At the front left corner of a crawler, a cover closes the gap between nose, deck and bow and sheds mud and rain; 40 are needed a year. With the bow plate's front face, the centre plane and the ground as datum, the nose's outer side runs from 257 mm out at the bow to 364 mm out at 186 mm aft, where its top is 844 mm up, and the deck's front edge lies 190 mm aft, 770 mm up and reaches 609 mm out. A side cover's edge runs from that deck corner to a point 3 mm aft, 509 mm out and 621 mm up, and the bow plate offers two M6 threads 563 mm up, at 370 and 466 mm out.

The four corners that the cover has to meet don't lie in one plane: the deck corner is 72 mm too low. Instead of a pressed double curve, I split the surface into two flat triangles with a fold along the diagonal. At 40 a year that needs only a laser and a press brake. The material is 2 mm DC01, which folds well and takes paint.

The edge beside the nose follows its side with about a tenth of a millimetre to spare, close enough to weld. The outer edge follows the side cover.

At the bow a lip drops 90 mm, from 622 to 532 mm up, flat against the bow plate. Two 6.6 mm holes in it take the M6 screws. At the back a flange folds down to 754 mm, ahead of the deck's edge. It closes the opening under the raised corner and stiffens the rear edge. All bends have a 2 mm inside radius.

The model, in build123d:

```python
"""Left corner fender.

x runs aft, with the bow plate's front face at x = -796; y runs to the right from the centre plane, so the part lies at -y; z runs up from the ground.
"""

import functools
import math
from build123d import *

UP = (0, 0, 1)
FORE = (-1, 0, 0)
CUT = Mode.SUBTRACT
CLEAR = {4: 4.5, 5: 5.5, 6: 6.6, 8: 9, 10: 11, 12: 13.5, 16: 17.5}  # clearance holes
BOW_X = -790
BOW_T = 6
DECK_Z = 770
SKIN_T, SKIN_R = 2, 2
BROW_Y = 362
NOSE_BACK = -610
NOSE_TOP = 844
NOSE_X = -836
NOSE_Y = 232
LIP_Z = 532
FENDER_X, FENDER_Y, FENDER_Z, FENDER_BACK_Y = BOW_X - BOW_T, 506, 622, 610
LIP_SCREWS = [(370, 563), (466, 563)]


def flat_face(points):
    return Face(Wire.make_polygon(points))


def rods(starts, way, d, length, mode=Mode.ADD):
    add([Solid.make_cylinder(d / 2, length, Plane(Vector(p), z_dir=way)) for p in starts], mode=mode)


def holes(starts, way, d, depth):
    rods(starts, way, d, depth, CUT)


def folded(facets, t, radius, toward):
    """Sheet of thickness t bent from flat facets, each of which shares an edge with an earlier one.

    The metal lies on the side of the first facet that toward points to; radius is the inside radius, or one for each bend.
    A flange that ends within an edge gets its relief.
    """
    rings = [[Vector(p) for p in facet] for facet in facets]
    sides = lambda r: list(zip(r, r[1:] + r[:1]))
    normal = lambda r: sum((a.cross(b) for a, b in sides(r)), Vector()).normalized()
    if normal(rings[0]).dot(Vector(toward)) < 0:
        rings[0].reverse()
    bends = []
    for k, child in enumerate(rings[1:], 1):
        j, a, b = next((j, a, b) for j in range(k) for a, b in sides(rings[j]) if a in child and b in child)
        if (a, b) in sides(child):
            child.reverse()
        n0, n1 = normal(rings[j]), normal(child)
        convex = n1.cross(a - b).dot(n0) < 0
        r = (radius[k - 1] if isinstance(radius, tuple) else radius) + (0 if convex else t)
        bends.append((j, k, a, b, -r if convex else r, r * math.tan(math.radians(n0.get_angle(n1)) / 2)))
    faces, normals = [flat_face(r) for r in rings], [normal(r) for r in rings]
    for j, k, a, b, _, back in bends:
        for i, p, q in ((j, a, b), (k, b, a)):
            along, length = (q - p).normalized(), (q - p).length
            inward = normals[i].cross(along)
            strip = lambda u0, u1, v: flat_face([p + along * u + inward * w for u, w in ((u0, -0.01), (u1, -0.01), (u1, v), (u0, v))])
            beside = rings[i][rings[i].index(p) - 1], rings[i][(rings[i].index(q) + 1) % len(rings[i])]
            past = [10 * back if (v - p).dot(inward) > 0.01 else 0 for v in beside]
            reliefs = [strip(u, u + 1.5 * t, back + t) for u, e in zip((-1.5 * t, length), past) if not e]
            faces[i] = faces[i].cut(strip(-past[0], length + past[1], back), *reliefs).faces().sort_by(SortBy.AREA)[-1]
    solids = [Solid.extrude(f, n * t) for f, n in zip(faces, normals)]
    for j, k, a, b, offset, back in bends:
        along, spans = (b - a).normalized(), [(0, (b - a).length)]
        for i, way in ((j, 1), (k, -1)):
            inward = normals[i].cross(along) * way
            on = [(Vector(v) - a).dot(along) for v in faces[i].vertices() if abs((Vector(v) - a).dot(inward) - back) < 1e-4]
            spans.append((min(on), max(on)))
        p, q = (a + normals[j].cross(along) * back + along * u for u in (max(s[0] for s in spans), min(s[1] for s in spans)))
        cut_face = flat_face([p, q, q + normals[j] * t, p + normals[j] * t])
        solids.append(Solid.revolve(cut_face, normals[j].get_angle(normals[k]), Axis(p + normals[j] * offset, normals[j].cross(normals[k]))))
    return solids[0].fuse(*solids[1:], tol=1e-5)


def nose_y(x):
    return NOSE_Y + (BROW_Y - NOSE_Y) * (x - NOSE_X) / (NOSE_BACK - NOSE_X)


@functools.cache
def make_left_corner_fender():
    apex, back = (NOSE_BACK, -BROW_Y - 2.4, NOSE_TOP - 1), (NOSE_BACK, -FENDER_BACK_Y, DECK_Z + 1)
    outer, inner = (FENDER_X, -FENDER_Y, FENDER_Z), (FENDER_X, -nose_y(FENDER_X) - 2.4, FENDER_Z)
    with BuildPart() as part:
        add(folded([[apex, outer, inner], [apex, back, outer], [inner, outer, (*outer[:2], LIP_Z), (*inner[:2], LIP_Z)],
                    [apex, back, (NOSE_BACK, 25 - FENDER_BACK_Y, DECK_Z - 16), (*apex[:2], DECK_Z - 16)]], SKIN_T, SKIN_R, UP))
        holes([(FENDER_X, -y, z) for y, z in LIP_SCREWS], FORE, CLEAR[6], SKIN_T)
    return part.part


result = make_left_corner_fender()
```
